This ring joins a mesh debris bag to the upright tube of a pool cleaner, and must go on and off by hand with a short twist, stay locked by itself and carry 40 N when the cleaner is lifted by its bag. Heights are from the tube's rim: the tube is 68 mm outside, and three posts, 10 mm across and reaching 41 mm from the axis, are centred at -9.5 mm at 0, 180 and 270 degrees; a rubber lip on the rim, 72.4 mm across and 4.4 mm high at its edge, seals when bent down by about 1 mm. The bag's neck, 71.4 mm in bore, starts at +20 mm under a 22 mm cuff and is sewn on by machines that pierce 1.5 mm of plastic; 30,000 a year, in chlorinated water.

Polypropylene can be sewn through and bends without cracking, so one moulding serves as lock and sewing flange.

Two hooks pass beside the posts at 0 and 180 degrees. The collar is pressed down and turned 20 degrees. Each hook's upper edge climbs a ramp, crosses a 0.5 mm detent and drops into a seat under the post, where an end wall stops it. A tab stops it at the open end. The ring's lower edge, at -3 mm, clears the third post.

The seat height bends the rubber lip by 0.8 mm. The lip therefore seals, and its spring keeps the posts behind the detent.

From +23 mm up, the flange inside the neck is 0.9 to 1.2 mm thick, within the needle's limit. Below that it thickens to 2.0 mm at +20 mm, too much for the needle, so both seams are sewn between +23 mm and the flange's top at +40 mm. Nine ribs below it end at +20 mm, where the cuff's edge rests on them.

Two slides in the mould form the bayonet slots.

The model, in FreeCAD:

```python
"""Bag collar. The tube's axis is z, and its rim is at z = 224."""

import math

import FreeCAD as App
import Part
from FreeCAD import Vector

DRAFT = 1
BORE_DRAFT = 0.55
TUBE_TOP = 224
POST_Z = 214.5
LOCK_TURN, DETENT = 20, 0.5  # the collar is pressed down by the height of its detent, and then turned
VALVE_T, VALVE_SQUEEZE = 4.4, 0.8  # the collar bends the valve's lip down so far
NECK_R = 35.7
BAG_FOOT = 244

ORIGIN, Z_AXIS = Vector(0, 0, 0), Vector(0, 0, 1)


def turned(outline):
    """An (r, z) outline revolved about z."""
    points = [Vector(r, 0, z) for r, z in outline]
    return Part.Face(Part.makePolygon(points + points[:1])).revolve(ORIGIN, Z_AXIS, 360)


def sector_outline(z, r0, r1, start, end, inset=0):
    """A ring sector with all its sides moved inward by the inset."""

    def point(r, side):
        shift = math.asin(inset / r)
        angle = {
            "start": math.radians(start) + shift,
            "middle": math.radians((start + end) / 2),
            "end": math.radians(end) - shift,
        }[side]
        return Vector(r * math.cos(angle), r * math.sin(angle), z)

    r0, r1 = r0 + inset, r1 - inset
    return Part.Wire([
        Part.LineSegment(point(r0, "start"), point(r1, "start")).toShape(),
        Part.Arc(point(r1, "start"), point(r1, "middle"), point(r1, "end")).toShape(),
        Part.LineSegment(point(r1, "end"), point(r0, "end")).toShape(),
        Part.Arc(point(r0, "end"), point(r0, "middle"), point(r0, "start")).toShape(),
    ])


def sector(r0, r1, z0, z1, start, end):
    inset = (z1 - z0) * math.tan(math.radians(BORE_DRAFT))
    top = sector_outline(z1, r0, r1, start, end)
    bottom = sector_outline(z0, r0, r1, start, end, inset)
    return Part.makeLoft([top, bottom], True, True)


def bayonet_slot():
    """The way of one post under the collar's flange: up a ramp, over the detent and into its seat."""
    seat = POST_Z - 5
    outline = [(-12, seat - 1.6), (-4, seat + DETENT), (-2.3, seat + DETENT), (-1.4, seat), (5, seat), (5, 221), (-12, 221)]
    points = [Vector(33, y, z) for y, z in outline]
    return Part.Face(Part.makePolygon(points + points[:1])).extrude(Vector(10, 0, 0))


def rib():
    """The drafted rib at angle 0."""
    sections = []
    for z in (230, BAG_FOOT):
        inset = (z - 230) * math.tan(math.radians(DRAFT))
        x, y = 2.8 / 2 - inset, 3 / 2 - inset
        corners = [(-x, -y), (x, -y), (x, y), (-x, y), (-x, -y)]
        sections.append(Part.makePolygon([Vector(36.1 + dx, dy, z) for dx, dy in corners]))
    return Part.makeLoft(sections, True, True)


seat = TUBE_TOP + VALVE_T - VALVE_SQUEEZE
flange = [(NECK_R - 0.2, 264), (NECK_R - 1.1, 264), (NECK_R - 1.25, BAG_FOOT + 3), (33, BAG_FOOT - 3)]  # thin, for the two seams through cuff and mesh
part = turned([(36.7, 221), (39.5, 221), (39.3, 228.5), (38, 230), (NECK_R + 0.15, 230), *flange, (32.8, seat), (36.5, seat)])
ribs = [rib().rotated(ORIGIN, Z_AXIS, i * 360 / 9) for i in range(9)]
part = part.multiFuse(ribs)
for turn in (0, 180):  # hook, and the tab that stops it when open
    part = (
        part.fuse(sector(36.7, 39.5, POST_Z - 12, 221, turn - LOCK_TURN + 8.3, turn + 25))
        .fuse(sector(36.7, 39.5, POST_Z - 7, 221, turn - LOCK_TURN - 18, turn - LOCK_TURN - 7.9))
        .cut(bayonet_slot().rotated(ORIGIN, Z_AXIS, turn))
    )

result = part.removeSplitter()
Part.show(result)
```
